A jaw is bolted to a hollow steel beam at one of three places, and moved from one to another by hand. Tightening the bolt must not squeeze the beam flat.

- Beam: square tube, 60 × 60 mm with a 3 mm wall, weldable structural steel.
- Bolt: M10, straight through both walls. Allow for 30 kN of tension.
- On top, the bolt's head presses through a spacer 18 mm in diameter. Underneath, the jaw's sleeve is drawn against the beam's face.
- The sleeve slides over the beam with 1 mm of play, so nothing may stand out from the faces.
- The bolt must find its way through from one side without fishing for the far hole.
- Three places per beam, 75 a year.

The bolt's force has to go from face to face without passing through the 3 mm walls. A tube round the bolt does that, and also guides the bolt to the far hole.

It is sawn from S355 tube, 18 mm outside and 11 inside. The bore clears an M10 bolt. The outside matches the spacer, which therefore presses on the tube's end and not on the beam's wall. The section is π/4 × (18² − 11²) = 159 mm², so 30 kN gives 188 MPa, about half of what the steel stands.

The length is 60 mm, the beam's full height. The tube passes through a hole in each wall and is welded at both. The welds are then ground flush, so the sleeve slides over them.

The model, in CadQuery:

```python
"""Crush tube."""

import cadquery as cq

CLAMP_BEAM = (60, 60, 3, 6)
SPACER_D = 18
CLEAR = {3: 3.4, 4: 4.5, 5: 5.5, 6: 6.6, 8: 9, 10: 11, 12: 13.5, 16: 17.5}


def make_sleeve(bore, d, length):
    return cq.Workplane("XY").circle(d / 2).circle(bore / 2).extrude(length)


def make_crush_tube():
    """Welded through the beam at each of the jaw's settings, and ground flush."""
    return make_sleeve(CLEAR[10], SPACER_D, CLAMP_BEAM[1])


result = make_crush_tube()
```
